Design the fixed base of an outrunner drone motor. Heights count from the mount's seat toward the propeller.

- Mount: 52 mm bore in a foot 75 mm along X and 78 mm along Y, whose front and rear edges are notched 30 mm wide and 8 mm inward to keep the air slots there open; four M6 screws on a 35 mm radius at 39, 141, 219 and 321°.
- Stator: 98 mm bore, from 11 to 35.85 mm, with a 5 mm key pin at 60°. Its coils, 53 to 67 mm from the axis, hang down to 6.8 mm.
- Bearings: 6004 at 30 to 42 mm takes 450 N either way; 6904 at -1 to 8 mm must slide, with a 1.5 mm wave washer above it.
- Bearing cover below: three M3 screws on a 21.5 mm radius.
- Rotor: turns above 10.5 mm outside the stator. Its underside is at 44 mm, with a recess of 26.5 mm radius up to 47 mm.
- Three 6.5 mm leads in grommets, 58.5 mm out, at 70, 90 and 110°.

The stator's torque reaches 39 N m. Cooling air enters through the base, and rain must drain. 600 a year.

Two bearings and a stator have to share one axis, so I turn both bearing seats and the stator's carrier true to one another, from 6061-T6, and mill the openings afterwards.

The 6004's seat is 41.97 mm, tight because aluminium grows more than the bearing when hot. A step below and a circlip groove above hold it both ways. The 6904's seat is 37.02 mm, so that ring slides.

The stator is bonded on a 97.92 mm carrier about 3 mm thick, tied to the central column by four 4 mm ribs. At 39 N m the bond sees 39,000 / 49 / 7,650 mm2 = 0.1 MPa; the key pin backs it up.

The column rises to 46 mm inside the rotor's recess, with 1.5 mm around it and 1 mm above, which makes a simple labyrinth. The floor is 5 mm under the screws and 3 mm under the coils. Four inner, seven outer and fourteen rim slots let air in and water out.

CAD program (FreeCAD, mm):

```python
"""Motor base."""

import math
import FreeCAD as App
import Part
from FreeCAD import Vector

LEAD_IN = 0.5
CLEAR = {3: 3.4, 4: 4.5, 6: 6.6, 8: 8.4}  # clearance holes by screw
PILOT_D, PILOT_H, PILOT_PLAY = 52, 3, 0.06
MOTOR_SCREW_R = 35
MOTOR_SCREW_ANGLES = (39, 141, 219, 321)
BASE_R, BASE_FLAT_R, BASE_H, BASE_SKIRT_R, BASE_FLOOR, WELL_FLOOR, TROUGH_R = 73.5, 66.5, 9.5, 71, 3, 5, 65.5
COLUMN_R, COLUMN_H, STEP_R, CARRIER_R, CARRIER_BORE_R, LEDGE_R = 25, 46, 16.5, 48.96, 46, 51.5
RIB_W, RIB_ANGLES, WELL_R = 4, (60, 120, 240, 300), 5.2
INNER_SLOTS = (43, 5, 38, (0, 90, 180, 270))  # radius, width, degrees between the ends' centres, places
OUTER_SLOTS = (57, 5, 19, (0, 45, 135, 180, 225, 270, 315))
RIM_SLOTS = (70.25, 3.5, 18, [270 + k * 360 / 14 for k in range(14)])
LEAD_R, LEAD_ANGLES, LEAD_HOLE_D = 58.5, (70, 90, 110), 10
DIMPLES, DIMPLE_D, DIMPLE_DEPTH = [Vector(x, -42, 0) for x in (-27, 27)], 2, 1.5  # two small holes before the mount's foot
HEAD_BEARING, FOOT_BEARING = (20, 42, 12, 27), (20, 37, 9, 25.5)  # 6004 and 6904: bore, outside, width, inner ring
HEAD_Z, FOOT_Z, SEAT_TIGHT, SEAT_LOOSE = 30, -1, 0.03, 0.02  # head seat P7, since the column grows when hot; foot seat G6
WAVE = (32, 36.5, 1.5)
GROOVE_D = 44.5
GROOVE_W = 1.85
CAP_SCREW_R, CAP_SCREW_ANGLES, CAP_THREAD = 21.5, (90, 210, 330), 9
STATOR_BORE_R = 49
STACK_Z = 11
CARRIER_H = 36
KEY_D, KEY_L, KEY_ANGLE = 5, 16, RIB_ANGLES[0]


def polar(radius, angle, z=0):
    return Vector(radius * math.cos(math.radians(angle)), radius * math.sin(math.radians(angle)), z)


def circle_of(radius, angles, z=0):
    return [polar(radius, angle, z) for angle in angles]


MOTOR_SCREWS = circle_of(MOTOR_SCREW_R, MOTOR_SCREW_ANGLES)
CAP_SCREWS = circle_of(CAP_SCREW_R, CAP_SCREW_ANGLES, -PILOT_H)
LEAD_HOLES = circle_of(LEAD_R, LEAD_ANGLES)


def half_section(points):
    """The face that a turned piece is revolved from: (radius, z) all round."""
    corners = [Vector(r, 0, z) for r, z in points]
    return Part.Face(Part.makePolygon(corners + corners[:1]))


HEAD_SEAT_R, FOOT_SEAT_R = (HEAD_BEARING[1] - SEAT_TIGHT) / 2, (FOOT_BEARING[1] + SEAT_LOOSE) / 2
HEAD_TOP, FOOT_TOP = HEAD_Z + HEAD_BEARING[2], FOOT_Z + FOOT_BEARING[2]
STEP_Z = FOOT_TOP + WAVE[2]
BASE_BORE = [(HEAD_SEAT_R + LEAD_IN, COLUMN_H), (HEAD_SEAT_R, COLUMN_H - LEAD_IN), (HEAD_SEAT_R, HEAD_Z), (STEP_R, HEAD_Z),
             (STEP_R, STEP_Z), (FOOT_SEAT_R, STEP_Z), (FOOT_SEAT_R, LEAD_IN - PILOT_H), (FOOT_SEAT_R + LEAD_IN, -PILOT_H)]
BASE_UNDER = [((PILOT_D - PILOT_PLAY) / 2 - LEAD_IN, -PILOT_H), ((PILOT_D - PILOT_PLAY) / 2, LEAD_IN - PILOT_H), ((PILOT_D - PILOT_PLAY) / 2, 0),
              (BASE_FLAT_R, 0), (BASE_R, BASE_R - BASE_FLAT_R), (BASE_R, BASE_H)]
BASE_TROUGH = [(BASE_SKIRT_R, BASE_H), (BASE_SKIRT_R, BASE_FLOOR + BASE_SKIRT_R - TROUGH_R), (TROUGH_R, BASE_FLOOR), (LEDGE_R, BASE_FLOOR)]
BASE_TOWER = [(LEDGE_R, STACK_Z), (CARRIER_R, STACK_Z), (CARRIER_R, CARRIER_H - LEAD_IN), (CARRIER_R - LEAD_IN, CARRIER_H),
              (COLUMN_R, CARRIER_H), (COLUMN_R, COLUMN_H - LEAD_IN), (COLUMN_R - LEAD_IN, COLUMN_H)]


def base_wells():
    height = CARRIER_H - WELL_FLOOR
    floor = Vector(0, 0, WELL_FLOOR)
    wells = Part.makeCylinder(CARRIER_BORE_R, height, floor)
    wells = wells.cut(Part.makeCylinder(COLUMN_R, height, floor))
    for angle in RIB_ANGLES[:2]:
        rib = Part.makeBox(2 * BASE_R, RIB_W, height, Vector(-BASE_R, -RIB_W / 2, WELL_FLOOR))
        wells = wells.cut(rib.rotated(Vector(0, 0, 0), Vector(0, 0, 1), angle))
    rounded = []
    for well in wells.removeSplitter().Solids:
        corners = [e for e in well.Edges if e.BoundBox.ZLength > 1 and abs(e.CenterOfMass.y) > 1]
        rounded.append(well.makeFillet(WELL_R, corners))
    return rounded


def arc_slots(radius, width, span, places):
    slots = []
    inner, outer = radius - width / 2, radius + width / 2
    for angle in places:
        start, end = angle - span / 2, angle + span / 2
        start_tip = polar(radius, start) - polar(width / 2, start + 90)
        end_tip = polar(radius, end) + polar(width / 2, end + 90)
        outline = Part.Wire([
            Part.Arc(polar(outer, start), polar(outer, angle), polar(outer, end)).toShape(),
            Part.Arc(polar(outer, end), end_tip, polar(inner, end)).toShape(),
            Part.Arc(polar(inner, end), polar(inner, angle), polar(inner, start)).toShape(),
            Part.Arc(polar(inner, start), start_tip, polar(outer, start)).toShape(),
        ])
        slots.append(Part.Face(outline).extrude(Vector(0, 0, BASE_H)))
    return slots


def holes(diameter, depth, places):
    return [Part.makeCylinder(diameter / 2, depth, place) for place in places]


base = half_section(BASE_BORE + BASE_UNDER + BASE_TROUGH + BASE_TOWER).revolve(Vector(0, 0, 0), Vector(0, 0, 1), 360)
base = base.cut(Part.makeCylinder(GROOVE_D / 2, GROOVE_W, Vector(0, 0, HEAD_TOP)))
base = base.cut(base_wells())
for slots in (INNER_SLOTS, OUTER_SLOTS, RIM_SLOTS):
    base = base.cut(arc_slots(*slots))
base = base.cut(holes(CLEAR[6], WELL_FLOOR, MOTOR_SCREWS))
base = base.cut(holes(LEAD_HOLE_D, BASE_FLOOR, LEAD_HOLES))
base = base.cut(holes(DIMPLE_D, DIMPLE_DEPTH, DIMPLES))
base = base.cut(holes(3, CAP_THREAD, CAP_SCREWS))
base = base.cut(Part.makeCylinder(KEY_D / 2, KEY_L + 0.5, polar(STATOR_BORE_R, KEY_ANGLE, CARRIER_H - KEY_L - 0.5)))

result = base.removeSplitter()
Part.show(result)
```
